Middle layer of a 28 mm square electronics housing. It holds the controller board and takes its heat. Datum: axis and front joint, z rearwards, x right, y up.

- Layer in front: 26.4 mm square recess, 0.8 mm deep, for centring. Inside that layer, a chip at (-6.7, 0.5) reaches z = -1.5, and screw heads at ±(10.1, 10.1) reach z = -1.
- Controller board: front face at z = 2.7, 1 mm thick, M1.6 screws at ±(10.1, 10.1). A connector, 10.2 × 3.2 mm, hangs below it at (-1.2, -8.6), into a socket 3.7 mm wide that reaches z = -0.1.
- 0.6 W leaves through a 6 mm square pad at (-2.75, -0.8), 0.8 mm thick when squeezed.
- Rear joint at z = 8.7: a board 26.2 mm wide lies on it. The cover has 3.5 mm holes, 0.9 deep, at (-11.5, 11.5) and (11.5, -11.5), round through-going M2 screws, and must be centred there.
- Tool money is short; 2,000 a year.

Heat from the middle of the board has to reach the outer wall, so the frame is aluminium. Milling 6061 bar in two set-ups needs no die.

- A shelf 7.6 mm wide runs 12.75 mm in from the left wall, 2 mm thick. From pad to wall it has 0.00975 / (167 × 0.0000152) = 3.8 K/W, so 0.6 W costs 2.3 K. A raised square on it brings the metal to z = 1.9, 0.8 mm from the board.
- The shelf's underside is at z = -0.7, clear of the chip in front by 0.8 mm, and its edge clears the hanging connector.
- Two threaded posts carry the board at z = 2.7.
- A 26.2 mm square lip, 0.7 high, enters the front layer's recess with 0.1 mm a side.
- Walls of 1.5 mm give the rear board a rim to lie on.
- Collars of 3.3 mm, 0.7 high, stand round the screw holes and centre the cover.

CAD program (CadQuery, mm):

```python
"""Control frame."""

import cadquery as cq

FRAME, CORNER = 28, 1.2
SEAM = 0.15  # edge break at the seams of the drive housing
BOLT = 11.5  # the two M2 cover screws stand on opposite corners of a 23 mm square
COVER_CORNERS = [(-BOLT, BOLT), (BOLT, -BOLT)]
REAR_CAP_AT, REAR_CAP_H = 44, 7.8
DRIVE_FRAME_AT, DRIVE_FRAME_H = REAR_CAP_AT + REAR_CAP_H, 8
CONTROL_FRAME_AT, CONTROL_FRAME_H = DRIVE_FRAME_AT + DRIVE_FRAME_H, 8.7
COVER_AT = CONTROL_FRAME_AT + CONTROL_FRAME_H
LEAD_IN = 0.3
ROOM, ROOM_R, BOSS_EDGE, CUTTER_R = 12.5, 2.2, 9.2, 1.6
POST, POST_EDGE = 10.1, 8.3  # board screws and their posts
POSTS = [(POST, POST), (-POST, -POST)]
SHELF_W, SHELF_DROP = 7.6, 1.4  # the shelf in the control frame that takes the bus controller's heat
REBATE = 13.2
LIP_H = 0.7
FIT = 0.1
COLLAR_D, COLLAR_H, SCREW_HOLE = 3.3, 0.7, 2.2
BOARD_T = 1
BOARD_GAP = 5
SOCKET_BOARD_AT = COVER_AT
CONTROL_BOARD_AT = SOCKET_BOARD_AT - BOARD_GAP - BOARD_T
BUS_CHIP_XY = (-2.75, -0.8)
PAD_W = 6
PAD_GAP = 0.8


def room_outline(posts=False, tongue=()):
    """The inside of a housing layer, round the bosses of the two cover screws: corners as x, y, radius."""
    h, b, p = ROOM, BOSS_EDGE, POST_EDGE
    free = [(h, p, CUTTER_R), (p, p, CUTTER_R), (p, h, CUTTER_R)] if posts else [(h, h, ROOM_R)]
    half = [*free, (-b, h, CUTTER_R), (-b, b, CUTTER_R), (-h, b, CUTTER_R)]
    return [*half, *tongue, *((-x, -y, r) for x, y, r in half)]


def well_outline(y, width, tip):
    """The room between a frame's posts, with a tongue of metal that reaches in from the left wall to x = tip."""
    top, bottom = y + width / 2, y - width / 2
    tongue = [(-ROOM, top, CUTTER_R), (tip, top, 0.5), (tip, bottom, 0.5), (-ROOM, bottom, CUTTER_R)]
    return room_outline(posts=True, tongue=tongue)


def pocket(corners, z):
    """The room inside an outline of rounded square corners, from a height upwards."""
    points = [cq.Vector(x, y, 0) for x, y, _ in corners]
    arcs = []
    for before, here, after, (_, _, r) in zip(points[-1:] + points, points, points[1:] + points[:1], corners):
        arcs.append((here + (before - here).normalized() * r, here + (after - here).normalized() * r))
    outline = cq.Workplane("XY", origin=(0, 0, z)).moveTo(arcs[-1][1].x, arcs[-1][1].y)
    for start, end in arcs:
        outline = outline.lineTo(start.x, start.y).tangentArcPoint((end.x, end.y), relative=False)
    return outline.close().extrude(CONTROL_FRAME_H)


seat = CONTROL_BOARD_AT - CONTROL_FRAME_AT

body = (
    cq.Workplane("XY")
    .rect(FRAME, FRAME)
    .extrude(CONTROL_FRAME_H)
    .edges("|Z")
    .chamfer(CORNER)
    .faces("<Z or >Z")
    .edges()
    .chamfer(SEAM)
)
lip = (
    cq.Workplane("XY", origin=(0, 0, -LIP_H))
    .rect(2 * (REBATE - FIT), 2 * (REBATE - FIT))
    .extrude(LIP_H)
    .edges("|Z")
    .fillet(CUTTER_R - FIT)
    .faces("<Z")
    .edges()
    .chamfer(LEAD_IN)
)
collars = (
    cq.Workplane("XY", origin=(0, 0, CONTROL_FRAME_H))
    .pushPoints(COVER_CORNERS)
    .circle(COLLAR_D / 2)
    .extrude(COLLAR_H)
)
pad = (
    cq.Workplane("XY", origin=(0, 0, seat - SHELF_DROP))
    .center(*BUS_CHIP_XY)
    .rect(PAD_W, PAD_W)
    .extrude(SHELF_DROP - PAD_GAP)
    .edges("|Z")
    .fillet(0.5)
)
screw_holes = (
    cq.Workplane("XY", origin=(0, 0, -LIP_H))
    .pushPoints(COVER_CORNERS)
    .circle(SCREW_HOLE / 2)
    .extrude(LIP_H + CONTROL_FRAME_H + COLLAR_H)
)
post_holes = (
    cq.Workplane("XY", origin=(0, 0, -LIP_H))
    .pushPoints(POSTS)
    .circle(1.6 / 2)  # M1.6 through
    .extrude(LIP_H + seat)
)

result = (
    body.union(lip)
    .union(collars)
    .faces(">Z")
    .edges()
    .chamfer(LEAD_IN)
    .cut(pocket(room_outline(), seat))
    .cut(pocket(room_outline(posts=True), seat - SHELF_DROP))
    .cut(pocket(well_outline(BUS_CHIP_XY[1], SHELF_W, BUS_CHIP_XY[0] + PAD_W / 2), -LIP_H))
    .union(pad)
    .cut(screw_holes)
    .cut(post_holes)
)
```
